Small pinion on the fastest idler of a servo's gear train; heights in mm from its lower end.
- Runs on a fixed, greased 1.48 mm steel pin at up to 3,490 rpm
- Is pressed from above into a separate wheel, 0 to 0.8 high, which drives it. The wheel's hole has 10 teeth of module 0.3, shift +0.4: 3.285 across the tips, 2.64 across the roots, countersunk on top
- Drives a 40-tooth wheel at 4:1, module 0.3, shift -0.4, 7.5 away, 2.1 to 2.9 high; float shifts the two by up to 0.15
- A fixed pad lies 0.05 below the lower end, and another gear's flat face at 3.25
- Torque 0.016 N·m at stall
- 200,000 needed a year

The bore has to keep its size after a press fit, and that shapes this pinion. It is 1.5 mm, for 0.02 mm of play on the pin, but opened to 1.55 mm over the lowest 1.0 mm. The press may squeeze the metal there without touching the pin.

Ten teeth of module 0.3, shifted by +0.4, are hobbed from end to end on a turned brass blank. With the wheel separate, nothing stands in the hob's way. Over the lowest 0.8 mm the tips are turned down to 3.30 mm, 0.015 mm over the wheel's hole. The full 3.82 mm teeth above form a shoulder that sits on the wheel.

Full teeth run to 3.05 mm, so they cover the driven wheel at any float. The load is 0.016 / 0.0015 = 10.7 N. A hub 2.2 mm across and 0.15 mm high ends the part at 3.2 mm and keeps the teeth off the next gear.

The part in CadQuery (millimetres):

```python
"""First pinion."""

import math
import cadquery as cq

PRESSURE_ANGLE = 20
MODULE = 0.3
TEETH = 10
SHIFT = 0.4
TIP = 3.82
THINNING = 0.015

FACE = 0.8
LENGTH = 3.2
STUB = 3.3
BORE = 1.5
RELIEF = 1
BORE_RELIEF = 0.05
LEAD_IN = 0.15
FINE_LEAD_IN = 0.1
HUB_D = 2.2
HUB_H = 0.15


def polar(radius, degrees):
    return radius * math.cos(math.radians(degrees)), radius * math.sin(math.radians(degrees))


def root_diameter():
    return MODULE * (TEETH - 2.5 + 2 * SHIFT)


def half_tooth(radius):
    """Half the angle that an involute tooth spans at this radius."""
    pressure, pitch_r = math.radians(PRESSURE_ANGLE), MODULE * TEETH / 2
    thickness = MODULE * (math.pi / 2 + 2 * SHIFT * math.tan(pressure)) - THINNING
    roll = math.acos(min(1, pitch_r * math.cos(pressure) / radius))
    return math.degrees(thickness / 2 / pitch_r + math.tan(pressure) - pressure - math.tan(roll) + roll)


def tooth_outline(tip):
    """Spur teeth between two diameters, with one tooth on the x axis."""
    root_r, tip_r = root_diameter() / 2, tip / 2
    start_r = MODULE * TEETH / 2 * math.cos(math.radians(PRESSURE_ANGLE))
    mid_r = start_r + 0.4 * (tip_r - start_r)
    foot, waist, land = (half_tooth(r) for r in (start_r, mid_r, tip_r))
    pitch = 360 / TEETH
    outline = cq.Workplane("XY").moveTo(*polar(root_r, -foot))
    for middle in (k * pitch for k in range(TEETH)):
        outline = (
            outline.lineTo(*polar(start_r, middle - foot))
            .threePointArc(polar(mid_r, middle - waist), polar(tip_r, middle - land))
            .threePointArc(polar(tip_r, middle), polar(tip_r, middle + land))
            .threePointArc(polar(mid_r, middle + waist), polar(start_r, middle + foot))
            .lineTo(*polar(root_r, middle + foot))
            .threePointArc(polar(root_r, middle + pitch / 2), polar(root_r, middle + pitch - foot))
        )
    return outline.close()


def pinion_profile():
    """Radius and height along a pinion's blank: the stub with its lead-in, the full teeth, and the thrust hub."""
    stub_r, tip_r, teeth_top = STUB / 2, TIP / 2, LENGTH - HUB_H
    return [
        (stub_r - FINE_LEAD_IN, 0),
        (stub_r, LEAD_IN),
        (stub_r, FACE),
        (tip_r, FACE),
        (tip_r, teeth_top),
        (HUB_D / 2, teeth_top),
        (HUB_D / 2, LENGTH),
    ]


blank = (
    cq.Workplane("XZ")
    .polyline([(BORE / 2, 0), *pinion_profile(), (BORE / 2, LENGTH)])
    .close()
    .revolve(360, (0, 0, 0), (0, 1, 0))
)
relief = cq.Workplane("XY").circle((BORE + BORE_RELIEF) / 2).extrude(RELIEF)

result = tooth_outline(TIP + 0.02).extrude(LENGTH).intersect(blank).cut(relief)
```
